This is the base of a robot's removable deck, 200 a year: it closes the hull against rain and carries the aluminium ribs, 350 mm long and standing across it at x ±124 and ±253, that bear a mast and a camera head. From its middle, the hull's rim below measures 660 × 350 mm with corners cut by 55 mm, is 22 mm wide at the sides and 28 mm at the ends, and has M5 threads at (0, ±164), (±100, ±164), (±312, ±68) and (±291, ±131). A battery of 182 × 280 mm, centred at x 4, must lift out through it; cables pass at x ±221 in membrane seals made for 40 mm holes; and when the robot is lifted by its deck, up to 1,480 N pulls on the plate.

The ribs give the stiffness, so the plate itself can be flat 3 mm 5052: laser-cut, then welded to them. It follows the rim's outline, so the seal between them is covered right to its edge.

The opening is 196 × 288 mm. With the battery 4 mm off the middle, 3 mm stays free at its tightest end and 4 mm at each side. That leaves a 31 mm strip along each long side, enough for the rim and its screws.

Fourteen 5.5 mm holes take the M5 screws. Shared evenly, lifting puts 1,480 / 14 = 106 N on each. The two 40 mm holes let the cable seals snap straight into the sheet.

The part in CadQuery (millimetres):

```python
"""Deck plate."""

import cadquery as cq

HULL_X, HULL_Y, HULL_CORNER = 330, 175, 55
RIM_W = 22
DECK_T = 3
HATCH = (196, 288)
PORT_PITCH = 68
DUCT_X = 221
DUCT_D = 40
CLEAR = {3: 3.4, 4: 4.5, 5: 5.5, 6: 6.6, 8: 9}


def grid(xs, ys):
    return [(x, y) for x in xs for y in ys]


def both(*values):
    return [side * v for v in values for side in (-1, 1)]


PORT_SCREWS = grid([312], both(PORT_PITCH)) + grid([291], both(131))
HATCH_SCREWS = grid([0, *both(100)], both(HULL_Y - RIM_W / 2))
RIM_SCREWS = HATCH_SCREWS + [(side * x, y) for x, y in PORT_SCREWS for side in (-1, 1)]

hatch = cq.Workplane("XY").rect(*HATCH).extrude(DECK_T).edges("|Z").fillet(3)

plate = (
    cq.Workplane("XY")
    .rect(2 * HULL_X, 2 * HULL_Y)
    .extrude(DECK_T)
    .edges("|Z")
    .chamfer(HULL_CORNER)
    .edges("|Z")
    .fillet(7)
    .cut(hatch)
    .faces(">Z")
    .workplane(origin=(0, 0, DECK_T))
    .pushPoints(RIM_SCREWS)
    .hole(CLEAR[5])
    .faces(">Z")
    .workplane(origin=(0, 0, DECK_T))
    .pushPoints(grid(both(DUCT_X), [0]))
    .hole(DUCT_D)
)

result = plate
```
